- Axle for the idler of a toothed belt that moves a sliding door.
- Datum: front face of a steel web 1.52 thick, z = 0. The belt's middle runs at z = 15.
- The idler turns on two bearings that together fill z = 10 to 20. Bore 8; inner ring 10.6 across, outer ring from 11. The idler's own opening behind them is 14 across.
- An M5 screw with a washer comes from the front, passes through the pin and a 5.5 wide slot in the web, and enters a nut behind. It must clamp the inner rings as well.
- The pin is slid along the slot to tension the belt, then tightened.
- Load: both belt runs together, at most 110 N across the pin.
- Two per robot, 4,000 a year; dry and indoors.

Everything here is round and on one axis, so the pin is turned from bar, drilled and parted off. Stainless 303 cuts cleanly and needs no plating that would spoil the bearing seat.

A collar 10 mm long sets the bearings at their place. Its diameter is 10.5 mm: it supports the inner ring but stays clear of the outer one. The journal is 7.98 mm, an easy sliding fit in the 8 mm bore, with a 0.3 mm lead-in. It ends at z = 19.8, 0.2 mm short of the bearings' face, so the washer clamps the rings and not the pin's end.

The bore of 5.2 mm passes the M5 screw. At the web the belt bends the pin by 110 x 15 = 1,650 N mm. The hollow collar has 107 mm³, so the stress is 15 MPa. The foot straddles the slot, so it takes about 1.7 kN of clamping to keep it from lifting, well within an M5 screw's reach.

The model, in build123d:

```python
"""Idler pin."""

from build123d import *

X, Y, Z = Vector(1, 0, 0), Vector(0, 1, 0), Vector(0, 0, 1)
ON_BASE = (Align.CENTER, Align.CENTER, Align.MIN)
LENGTH = 490
PIN_COLLAR, PIN_JOURNAL, PIN_BORE, PIN_LEAD_IN = (10.5, 10), (7.98, 9.8), 5.2, 0.3


def at(point, way=Z, across=None):
    """A place whose z axis points along way, and whose x axis along across."""
    return Location(Plane(origin=point, z_dir=way, x_dir=across or (Y if abs(Vector(way).X) > 0.9 else X)))


def holes(points, d, z=0, way=Z, reach=None):
    """Cuts round holes in the piece being built: right through, or reach to each side of the points."""
    with Locations(*[at(p if len(p) == 3 else (*p, z), way) for p in points]):
        Cylinder(d / 2, 2 * (reach or 2 * LENGTH), mode=Mode.SUBTRACT)


with BuildPart() as pin:
    Cylinder(PIN_COLLAR[0] / 2, PIN_COLLAR[1], align=ON_BASE)
    Cylinder(PIN_JOURNAL[0] / 2, PIN_COLLAR[1] + PIN_JOURNAL[1], align=ON_BASE)  # seat of two 688 bearings
    chamfer(pin.edges().group_by(Axis.Z)[-1], PIN_LEAD_IN)
    holes([(0, 0)], PIN_BORE)

result = pin.part
```
